Needed: a hard stop for the vertical slide of a laser cutting head, for the case that limit switch and control both fail. One sits above the slide's travel and one below.

- Datum: the flat floor of an aluminium channel (y = 0, open toward -y), midway between two M5 threads, 14 deep, at z = ±7.5.
- The channel's side wall is at x = -10.
- A ball nut's flange moves past at x = 12.
- The slide's housing covers x = -8 and beyond, and moves 3 mm off the floor. It must be met at z = -15 on the upper stop and at z = 15 on the lower one.
- Load: the motor's peak thrust of 2150 N. The slide weighs about 10 kg and arrives at up to 0.5 m/s. The motor's rotor, the coupling and the ball screw then turn at 314 rad/s, and have an inertia of about 6 x 10^-5 kg m2.
- 120 a year.

The thrust is small and the place is narrow, so a plain block will do. It is sawn from 6061-T6 bar and counterbored, with no milled faces.

It is 30 long, with its screws in the middle, so either end meets the slide at 15 mm and one piece serves above and below. It is 18 wide: 1 mm from the channel's wall and 3 from the passing flange. At 14 high it overlaps the housing by 11 mm. The contact is 17 x 11 mm, and 2150 / 187 = 11.5 MPa won't mark either piece.

Two M5 screws hold it. Even without friction they would see 2150 / (2 x 14.2) = 76 MPa in shear from the thrust. Counterbores 10 wide and 6 deep sink their heads below the face, and leave 8 mm of metal under them. M5 x 16 screws then reach 8 mm into the body.

There is no rubber: the block only has to end the travel. But the blow is much harder than the thrust. The slide itself brings about 1.3 J, and the turning parts add 6 x 10^-5 x 314² / 2 = 3 J. Metal gives too little to take 4.3 J softly, so the screws yield, at about 0.58 x 640 x 28.4 = 10.5 kN for class 8.8. With the motor still pushing, they stop the slide in about 4.3 / (10.5 - 2.15) = 0.5 mm, a tenth of their thickness: they bend, but should not break. The contact then sees 10500 / 187 = 56 MPa, still far below the aluminium's yield. After such a blow, renew both screws, and check the ball screw and its bearings before the machine runs again.

The model, in build123d:

```python
"""Z stop."""

from functools import cache
from build123d import *

CLEAR = {3: 3.4, 4: 4.5, 5: 5.5, 6: 6.6, 8: 9, 10: 11, 12: 13.5}  # ISO 273
COUNTERBORE = {4: (8, 4.4), 5: (10, 6), 6: (11, 7), 8: (15, 9), 10: (18, 11)}  # across, deep
Z_STOP = (18, 14, 30)
Z_STOP_PITCH = 15
REAR = (0, 1, 0)
BASE = (Align.CENTER, Align.CENTER, Align.MIN)


def facing(point, way):
    """A place at the point, with its z along the way."""
    return Plane(origin=point, z_dir=way).location


def row(count, pitch, middle=0):
    return [middle + pitch * (k - (count - 1) / 2) for k in range(count)]


def bosses(points, way, d, length, mode=Mode.ADD):
    with Locations(*[facing(p, way) for p in points]):
        Cylinder(d / 2, length, align=BASE, mode=mode)


def holes(points, way, d, depth):
    bosses(points, way, d, depth, Mode.SUBTRACT)


def counterbores(points, way, screw, depth):
    holes(points, way, CLEAR[screw], depth)
    holes(points, way, *COUNTERBORE[screw])


@cache
def make_z_stop():
    with BuildPart() as part:
        Box(*Z_STOP, align=(Align.CENTER, Align.MAX, Align.CENTER))
        counterbores([(0, -Z_STOP[1], z) for z in row(2, Z_STOP_PITCH)], REAR, 5, Z_STOP[1])
    return part.part


result = make_z_stop()
```
